Each robot has two identical service openings, one in the hull's side and one in the tower, so 240 of these covers are needed a year to shut them against rain and hose jets. From the opening's centre, which is 64 mm high and 194 mm long on the hull, eight M3 threads lie at 41.5 mm above and below, each at 0 and 60 mm to either side, and at 106.5 mm to either side on the centre line; a 3 mm foam gasket is squeezed to 2 mm by 6 mm spacers round the screws. On the hull a ledge overhangs 60 mm above the centre, and a screwdriver reaches the lower row between track guide horns that repeat every 60 mm.

Nothing loads this part but foam and water, so a flat 2 mm sheet of S235 is enough, laser-cut and painted.

It measures 100 × 230 mm. That laps the opening by 18 mm all round, which gives the foam a band wide enough to hold the screws and still seal inside them. The upper edge stays 10 mm below the ledge. The corners are rounded by 5 mm, so that they don't catch hands or hoses.

Eight 3.4 mm holes take the M3 screws. Neighbouring screws are at most 63 mm apart, which keeps a thin sheet from bowing off the foam between them. The screws clamp the sheet onto the spacers, so the squeeze is always 1 mm in 3, however hard they are tightened.

The lower three holes match the horns' 60 mm spacing. Once the track stands right for one screw, the driver reaches all three.

The model, in FreeCAD:

```python
"""Service cover."""

import FreeCAD as App
import Part
from FreeCAD import Vector

CLEAR = {3: 3.4, 4: 4.5, 5: 5.5, 6: 6.6, 8: 9, 10: 11}
SERVICE = (100, 230)
SERVICE_SCREWS = [(s * 41.5, y) for s in (-1, 1) for y in (-60, 0, 60)] + [(0, s * 106.5) for s in (-1, 1)]  # a track pitch apart, so that a driver passes between the guide horns
COVER_T = 2


def holes(points, d, depth):
    return [Part.makeCylinder(d / 2, depth, Vector(x, y, 0)) for x, y in points]


def cover_plate(size, screws, d):
    width, length = size
    plate = Part.makeBox(width, length, COVER_T, Vector(-width / 2, -length / 2, 0))
    corners = [e for e in plate.Edges if e.BoundBox.ZLength > COVER_T / 2]
    plate = plate.makeFillet(5, corners)
    return plate.cut(holes(screws, CLEAR[d], COVER_T))


def make_service_cover():
    return cover_plate(SERVICE, SERVICE_SCREWS, 3)


result = make_service_cover()
Part.show(result)
```
